- Turns the roller that drives three feed belts under a stack of board blanks. It moves slowly, in short starts.
- Datum: the roller's middle.
- Roller: 156 mm wide, 20 mm bore with a 6 mm keyway along its whole length. An M8 set screw bears on the shaft 27.5 mm from the middle.
- Two 6 mm plates stand 80 mm either side. One holds a plain bush of 20.06 mm bore; the other has only a 23 mm clearance hole.
- Beyond that second plate sits a gearmotor with a hollow 20 mm bore and a 6 mm keyway, from 86.5 to 150 mm. It also supports this end.
- Peak torque 14 N m.
- Dry, dusty, no lubrication. 40 a year.

Both bores are 20 mm, so a straight bar does the job and the roller and gearmotor simply slide on. It is ground 0.03 mm under size, which also suits the plain bush. Stainless 304 won't rust in a bush that is never oiled.

The bar is 236 mm long. It begins 2 mm outside the bush's plate and ends 2 mm inside the gearmotor's far face, so there is hardly an end to catch a sleeve.

Two keyseats, 40 mm long, lie in line: one under the roller's middle and one at 118 mm, in the middle of the gearmotor. At 14 N m a key pushes with 1.4 kN on 3.5 x 34 mm, or 12 MPa. The 16.5 mm left under the seat sees 16 MPa of torsion.

The bar is sawn, milled and ground, with 0.5 mm chamfers at both ends to lead it into the bores.

The part in CadQuery (millimetres):

```python
"""Drive shaft."""

import cadquery as cq

LEAD_IN, SHAFT_PLAY = 0.5, 0.03  # ground shafts are that much under their H7 bores
BED_HALF = 80
BED_THICK = 6
DRIVE_SHAFT = 20


def keyseats(d, key, places):
    """DIN 6885 seats in a shaft along z. key: width, height, length."""
    floor = cq.Plane(origin=(key_floor(d, key), 0, 0), xDir=(0, 0, 1), normal=(1, 0, 0))
    return cq.Workplane(floor).pushPoints([(z, 0) for z in places]).slot2D(key[2], key[0]).extrude(key[1])


def key_floor(d, key):
    return d / 2 - {12: 5, 8: 4, 6: 3.5}[key[0]]


DRIVE_KEY = (6, 6, 40)
GEARMOTOR_WIDTH = 64
DRIVE_KEYS = (0, BED_HALF + BED_THICK + GEARMOTOR_WIDTH / 2)

shaft = (
    cq.Workplane("XY", origin=(0, 0, -BED_HALF - BED_THICK - 2))
    .circle((DRIVE_SHAFT - SHAFT_PLAY) / 2)
    .extrude(2 * (BED_HALF + BED_THICK) + GEARMOTOR_WIDTH)
    .edges("%CIRCLE")
    .chamfer(LEAD_IN)
    .cut(keyseats(DRIVE_SHAFT, DRIVE_KEY, DRIVE_KEYS))
)

result = shaft
```
